Centre piece of a two-blade helicopter rotor head. It joins both blades, rocks on the mast and limits how far each blade drops or rises.

Datum: mast centre, at the height of the blade pins.

- Blade pins: 14 mm, level, 38 mm each side. The blade roots between are 31.8 mm wide.
- Each root has a flat top 14 mm above its pin, and a pad 15.5 mm above it, 11 to 17 mm inboard. Blades must stop 1.0° and 8.2° above level.
- Each pin end gets a cover with two M3 screws, 24 mm apart.
- Rocking axis: 19 mm higher, in two bushes of 14 mm diameter and 11 mm length. Mast block: 32 × 29.9 mm.
- Rocking stops at 7° on two 13.5 mm rubber rings, 44 mm below that axis.
- Loads: 15 kN pull a blade, 275 N m of drive, and 70 N m a blade that alternates in the rotor's plane.
- Outdoors. 30 a year.

The two 15 kN pulls oppose each other, so the shortest path is straight metal from pin to pin. Two cheeks, 7 mm thick and 32 mm apart, give that path on both sides of the mast block.

Yoke and stops are one piece of 7075, milled from a block and anodised. The pin holes are reamed through before the gap is cut, so they stay in line.

Drive and the alternating moment add up to 207 N m a blade, or 5.3 kN a cheek. At the blade pin one cheek then carries 12.8 kN on 28 × 7 mm of metal: 65 MPa.

A bridge joins the cheeks over each blade root, its underside 15.3 mm above the pin. The inboard pad meets it at 1.0°, the flat top meets its outer edge at 8.2°. Between the bridges, a 40 mm opening lets the block rock.

Bosses widen the yoke to 54 mm, so that each 11 mm bush is held fully. Curved slots, 13.9 mm wide, meet the rubber rings at 7°.

The part in OpenSCAD (millimetres):

```openscad
// Hub yoke. Two cross-shaped cheeks, joined by a bridge over each spindle that stops its droop and its rise.

$fn = 96;
eps = 0.01;

TEETER_Z = 19;
TEETER_PIN = 12;
TEETER = 7;
TEETER_STOP_Z = -25;
TEETER_BUFFER = [8.5, 13.5, 6];
YOKE_GAP = 32;
YOKE_WIDE = 46;
YOKE_BOSS = [26, 54];
YOKE_BRIDGE = [20, 46];
FLAP_X = 38;
FLAP_PIN = 14;
CONING = 1;
SPINDLE_TAIL = 17;
SPINDLE_HALF = 14;
TUSK = [6, 1.5];
BRIDGE_Z = (SPINDLE_HALF + TUSK[1]) * cos(CONING) - (SPINDLE_TAIL - TUSK[0]) * sin(CONING);
CAP_SCREWS = 24;

half = [[16, -42, 14], [20, -21, 10], [FLAP_X + 20, -18, 15], [FLAP_X + 20, 20, 9], [17, 25, 8], [12, 36, 9]];
gap = YOKE_GAP / 2;
drop = TEETER_Z - TEETER_STOP_Z;
swing = TEETER - 0.2 / drop * 180 / PI;

function xy(p) = [p[0], p[1]];
function unit(v) = v / norm(v);

// Points along an arc, from one angle through a sweep.
function arc(centre, r, from, sweep) =
    let (n = max(8, ceil($fn * abs(sweep) / 360)))
    [for (i = [0:n]) centre + r * [cos(from + sweep * i / n), sin(from + sweep * i / n)]];

// The arc that rounds corner p between its neighbours a and b.
function corner(a, p, b, r) =
    let (
        u = unit(a - p),
        v = unit(b - p),
        h = acos(u * v) / 2,
        centre = p + unit(u + v) * r / sin(h),
        start = p + u * r / tan(h) - centre
    )
    arc(centre, r, atan2(start[1], start[0]), -sign(cross(u, v)) * (180 - 2 * h));

// A polygon through points [x, y, radius].
module outline(points) {
    n = len(points);
    polygon([
        for (i = [0:n - 1])
            each corner(xy(points[(i + n - 1) % n]), xy(points[i]), xy(points[(i + 1) % n]), points[i][2])
    ]);
}

// A box between two values on each axis.
module block(x, y, z) {
    translate([min(x), min(y), min(z)])
        cube([abs(x[1] - x[0]), abs(y[1] - y[0]), abs(z[1] - z[0])]);
}

// Extrudes an XZ profile along Y, centred.
module across(width) {
    rotate([90, 0, 0])
        linear_extrude(width, center = true)
            children();
}

// A slot along an arc about the origin, centred on -Y.
module arc_slot(r, swing, width) {
    polygon(concat(
        arc([0, 0], r + width / 2, 270 - swing, 2 * swing),
        arc([0, 0], r - width / 2, 270 + swing, -2 * swing)
    ));
    for (side = [-1, 1])
        rotate(270 + side * swing)
            translate([r, 0])
                circle(d = width);
}

difference() {
    union() {
        across(YOKE_WIDE)
            outline(concat(half, [for (i = [len(half) - 1:-1:0]) [-half[i][0], half[i][1], half[i][2]]]));
        across(YOKE_BOSS[1])
            translate([0, TEETER_Z])
                circle(d = YOKE_BOSS[0]);
    }

    block([-70, 70], [-gap, gap], [-50, BRIDGE_Z]);
    for (side = [-1, 1])
        block([side * YOKE_BRIDGE[1], side * 70], [-gap, gap], [0, 40]);
    linear_extrude(40)
        offset(r = 5.2)
            square([2 * YOKE_BRIDGE[0] - 2 * 5.2, YOKE_GAP - 2 * 5.2], center = true);

    across(2 * YOKE_WIDE)
        translate([0, TEETER_Z])
            arc_slot(drop, swing, TEETER_BUFFER[1] + 0.4);

    across(YOKE_BOSS[1] + 2 * eps)
        translate([0, TEETER_Z])
            circle(d = TEETER_PIN + 2);

    across(YOKE_WIDE + 2 * eps)
        for (side = [-1, 1])
            translate([side * FLAP_X, 0]) {
                circle(d = FLAP_PIN + 0.02);
                for (k = [-1, 1])
                    translate([k * CAP_SCREWS / 2, 0])
                        circle(d = 3);
            }
}
```
